Lower half of a current transformer that shuts round a mains conductor; 150,000 a year. Sizes in mm from the middle of its underside: x towards the latch, y along the conductor, z up.

- Ferrite core, 26 (x) × 13 (y), underside at z 9. Its coil is 21.2 × 27.8 over its corner posts and 19 high, centred at z 11.
- Conductor up to 16 across, in a trough of radius 9 about z 32.7. It is tied down at both ends with a 2.5 wide cable tie.
- Hinged jaw: 2 mm pin at x -17.6, z 29, 24 long, knurled to 2.25 at one end; knuckle 17.2 wide.
- Jaw's latch tab: inner face at x 15.2, with a slot 4.7 wide whose lower edge sits at z 21. A spring in the jaw pulls it upwards.
- Two 24 AWG leads come out low at one end, at x 10.6.
- Filled with liquid resin to z 23; insulates 230 V mains.
- A separate insulating saddle closes it under the conductor. The saddle's flat rim, 26.9 (x) × 28.4 (y) and 0.8 thick, lies inside the walls with its top at z 29 and needs support from below.
- At most 45 along the conductor.

The body is a tub that holds resin and insulates, so it is one closed moulding in flame-retardant PA6, 29.5 × 31 × 29 mm with 1.2 mm walls. The trough cuts its end walls down to z 23.7, just above the resin.

Six ribs carry the core at z 9, which keeps the coil off the floor. Four upright ribs guide the core with 0.3 to 0.5 mm of play at each end. They stop at z 28.2, where the saddle's rim rests on them.

Two lugs, 3.2 mm wide, take the pin, whose knurl bites into one of them. The wall behind them is thickened. Opposite, a catch stands out 1.5 mm, so about 0.9 mm of it lies over the tab's edge. It has a ramp above for closing and a square face below to hold against the spring.

A shelf at each end, 4 mm long, has two slots round a 4.5 mm web for the tie. That makes the body 39 mm long. The 3.2 mm lead outlet lies below the resin level and is sealed before filling. Slides form the outlet, pin holes and catch.

The part in FreeCAD (millimetres):

```python
"""CT body."""

import math

import FreeCAD as App
import Part
from FreeCAD import Vector

DRAFT = 0.6
PLAY = 0.2  # between mouldings that move
FIT = 0.1  # between mouldings that stay
RIB = 1.2
RIB_OUT = 2
CT_W, CT_D, CT_H, CT_R, CT_WALL = 29.5, 31, 29, 2.5, 1.2
TROUGH_R = 9
TROUGH_Z = 32.7
THIN = 0.8
HINGE_X, KNUCKLE_R, KNUCKLE_W, GUSSET, PIN_D, PIN_L = -17.6, 2.6, 17.2, 5, 2, 24
TAB_SLOT = 5
CATCH_Z = 21
CATCH_OUT = 1.4
SHELF_W, SHELF_OUT, SHELF_H, SHELF_Z, SHELF_SLOT, SHELF_WEB = 11, 4, 5, 23.5, 1.8, 4.5
CORE_GAP = 18
CORE_LEG = 4
CORE_D = 13
COIL_Z = 11
LEAD_X = 10.6
OUTLET_D = 3.2
OUTLET_Z = 4.5


def corners(x, y):
    return [(i * x, j * y) for i in (-1, 1) for j in (-1, 1)]


def rounded(w, h, r, z):
    """The outline of a rounded rectangle at height z."""
    x, y = w / 2 - r, h / 2 - r
    centres = [(x, y), (-x, y), (-x, -y), (x, -y)]
    arcs = [
        Part.makeCircle(r, Vector(cx, cy, z), Vector(0, 0, 1), 90 * i, 90 * (i + 1))
        for i, (cx, cy) in enumerate(centres)
    ]
    edges = []
    for i, arc in enumerate(arcs):
        following = arcs[(i + 1) % 4]
        edges += [arc, Part.makeLine(arc.Vertexes[-1].Point, following.Vertexes[0].Point)]
    return Part.Wire(edges)


def pad(w, h, z0, z1, at=((0, 0),), r=0):
    """Rectangles at z0 extruded to z1, narrowing by the draft."""
    length = abs(z1 - z0)
    d = length * math.tan(math.radians(DRAFT))
    if r:
        block = Part.makeLoft([rounded(w, h, r, z0), rounded(w - 2 * d, h - 2 * d, r - d, z1)], True, True)
    else:
        # a wedge narrows along y, so it is turned to stand on z0
        block = Part.makeWedge(-w / 2, 0, -h / 2, -h / 2 + d, -w / 2 + d, w / 2, length, h / 2, h / 2 - d, w / 2 - d)
        block.rotate(Vector(0, 0, 0), Vector(1, 0, 0), 90 if z1 > z0 else -90)
        block.translate(Vector(0, 0, z0))
    return [block.translated(Vector(x, y, 0)) for x, y in at]


def prism(points, length, y=0):
    """A polygon in x and z extruded to both sides of y."""
    outline = [Vector(px, y - length / 2, pz) for px, pz in points]
    return Part.Face(Part.makePolygon(outline + outline[:1])).extrude(Vector(0, length, 0))


def along_y(radius, length, x, z, y=0):
    return Part.makeCylinder(radius, length, Vector(x, y - length / 2, z), Vector(0, 1, 0))


def ct_room():
    return pad(CT_W - 2 * CT_WALL, CT_D - 2 * CT_WALL, CT_H, CT_WALL, r=CT_R - CT_WALL)[0]


side, seat = CT_W / 2, COIL_Z - CORE_LEG / 2
body = pad(CT_W, CT_D, CT_H, 0, r=CT_R)[0]
body = body.makeFillet(1, [e for e in body.Edges if e.CenterOfMass.z < 0.01])

lug_w = (PIN_L - KNUCKLE_W) / 2 - PLAY
gusset = [(HINGE_X - 1.8, CT_H - 1.8), (-side + 0.5, CT_H - 2 * GUSSET), (-side + 0.5, CT_H), (HINGE_X, CT_H)]
for end in (-1, 1):  # hinge lugs
    y = end * (PIN_L - lug_w) / 2
    lug = along_y(KNUCKLE_R, lug_w, HINGE_X, CT_H, y).fuse(prism(gusset, lug_w, y)).removeSplitter()
    body = body.fuse(lug).removeSplitter()
body = body.cut(along_y(PIN_D / 2, PIN_L, HINGE_X, CT_H))

catch = [(side - 0.5, CATCH_Z), (side + CATCH_OUT, CATCH_Z), (side + CATCH_OUT, CATCH_Z + 1), (side - 0.5, CATCH_Z + 5)]
body = body.fuse(prism(catch, TAB_SLOT - 4 * PLAY)).removeSplitter()

for end in (-1, 1):  # a shelf at each end of the trough, with two slots for a cable tie round the conductor
    at = [(0, end * (CT_D + SHELF_OUT - 1) / 2)]
    body = body.fuse(pad(SHELF_W, SHELF_OUT + 1, SHELF_Z, SHELF_Z - SHELF_H, at)).removeSplitter()
    at = [(0, end * (CT_D / 2 + SHELF_OUT))]
    body = body.cut(pad(SHELF_W - 2 * CT_WALL, 2 * SHELF_OUT, SHELF_Z - SHELF_H, SHELF_Z - CT_WALL, at))
    at = [(x * (SHELF_WEB + SHELF_SLOT) / 2, end * (CT_D + SHELF_OUT - 1) / 2) for x in (-1, 1)]
    body = body.cut(pad(SHELF_SLOT, SHELF_OUT - 1, SHELF_Z - SHELF_H, SHELF_Z, at)).removeSplitter()

body = body.cut(ct_room())
rib_x = side - CT_WALL - RIB_OUT / 2
at = [(x * (CORE_GAP + CORE_LEG + 1.2) / 2, y * CORE_D / 3) for x in (-1, 1) for y in (-1, 0, 1)]
body = body.fuse(pad(CORE_LEG + 0.8, 1, CT_WALL, seat, at)).removeSplitter()  # the core's seats
at = corners(rib_x, (CORE_D + RIB + FIT) / 2 + PLAY)
body = body.fuse(pad(RIB_OUT + 1.2, RIB + FIT, CT_WALL, CT_H - THIN, at)).removeSplitter()  # its guides
at = corners(side - CT_WALL - PLAY - FIT, (PIN_L - lug_w) / 2)[:2]
body = body.fuse(pad(RIB_OUT, 7, CT_WALL, CT_H - THIN, at)).removeSplitter()  # a thicker wall behind the lugs
body = body.cut(along_y(TROUGH_R, CT_D, 0, TROUGH_Z))
body = body.cut(along_y(OUTLET_D / 2, 2 * CT_WALL, LEAD_X, OUTLET_Z, CT_D / 2 - CT_WALL))  # outlet of the leads

result = body.removeSplitter()
Part.show(result)
```
